Please design the tie between the two frame uprights of a reception robot, 385 mm above the ground. It also holds the lower end of the plastic liner behind it.

Take the point midway between the uprights, on their middle lines, as origin. The uprights are aluminium tubes, 20 mm deep, leaning back 14 degrees; their inner faces are 170 mm apart. The liner's two seats are vertical, 55.5 mm behind the origin and 52 mm to each side, for M4 screws that come from the rear. Cables climb between the uprights, so the first 30 mm behind the origin must stay free.

When someone leans on one corner of the tray with 150 N, all of it goes into one upright, and the tie has to keep the pair together. After assembly nobody can reach its front side. 1,500 a year, indoors.

The liner's seats lie well behind the uprights, so the tie is a U: a web at the seats and two legs forward to the tubes. Laser-cut 5052-H32, 2.66 mm thick, takes the two bends and welds well to the frame.

It is 170 mm wide, to fit between the tubes' inner faces, and 24 mm high. The legs are 59 mm deep, which takes them about 3.5 mm past the middle lines of the tubes; that gives each a weld along some 14 mm of tube. Between web and uprights the space stays open for the cables, some 42 mm deep; even the nuts on the web stay over 50 mm behind the origin.

The web has two 5.4 mm holes for self-clinching M4 nuts, pressed in from the front before welding. A loose nut there couldn't be held once the screen is in.

The part in FreeCAD (millimetres):

```python
"""Lower crossbar. Its origin lies midway between the liner's seats, 55.5 mm behind the brief's, and its +y points forward; column_y and bay_y count toward the rear."""

import math
import FreeCAD as App
import Part
from FreeCAD import Vector


def cos(degrees):
    return math.cos(math.radians(degrees))


def tan(degrees):
    return math.tan(math.radians(degrees))


SIDES = (1, -1)
WALL = 2.5
PLATE = 2.66
CLINCH = {3: (4.2, 6.3, 1.5), 4: (5.4, 7.9, 2), 5: (6.4, 8.7, 2)}  # self-clinching nuts: hole, body, height
LEAN, FACE_Y, FACE_Z = 14, -165.4, 487  # the middle of the front glass
BACK_LEAN = 7.6
BACK_Y = -122
BACK_Z = 360
LINER_SCREWS, LINER_SCREW_X, LINER_WELL = (385, 640), 52, 25  # heights; distance to each side; how far a screw head's seat lies behind the edge of the open bay that the liner covers
TUBE_X = 100
TUBE_W = 30
TUBE_DEPTH = 38
CROSSBAR_H = 24


def column_y(z, deep=TUBE_DEPTH):
    return FACE_Y + deep / cos(LEAN) + (z - FACE_Z) * tan(LEAN)


def bay_y(z):
    return BACK_Y + (z - BACK_Z) * tan(BACK_LEAN)


TUBE_IN = TUBE_X - TUBE_W / 2


def rounded_block(w, y0, y1, height, radius):
    """A block from -w to w and y0 to y1, its upright edges at y0 rounded."""
    block = Part.makeBox(2 * w, y1 - y0, height, Vector(-w, y0, -height / 2))
    edges = [e for e in block.Edges
             if abs(e.CenterOfMass.z) < 1e-6 and abs(e.CenterOfMass.y - y0) < 1e-6 and abs(abs(e.CenterOfMass.x) - w) < 1e-6
             and e.BoundBox.ZLength > height / 2]
    return block.makeFillet(radius, edges)


def holes(*patterns):
    """Cylinders through the web for lists of holes: (places, diameter), ..."""
    return [Part.makeCylinder(diameter / 2, PLATE + 2, Vector(x, -1, z), Vector(0, 1, 0))
            for places, diameter in patterns for x, z in places]


def crossbar(legs, *patterns, height=CROSSBAR_H):
    """A U between the uprights: its web's outer face at y = 0, its legs toward +y."""
    t, w = PLATE, TUBE_IN
    bar = rounded_block(w, 0, legs, height, 2 * t)
    bar = bar.cut(rounded_block(w - t, t, legs + 1, height + 2, t))
    for hole in holes(*patterns):
        bar = bar.cut(hole)
    return bar


def liner_seat(z):
    return bay_y(z) + LINER_WELL - WALL


z = LINER_SCREWS[0]

result = crossbar(round(liner_seat(z) - column_y(z) + 3), ([(s * LINER_SCREW_X, 0) for s in SIDES], CLINCH[4][0]))
Part.show(result)
```
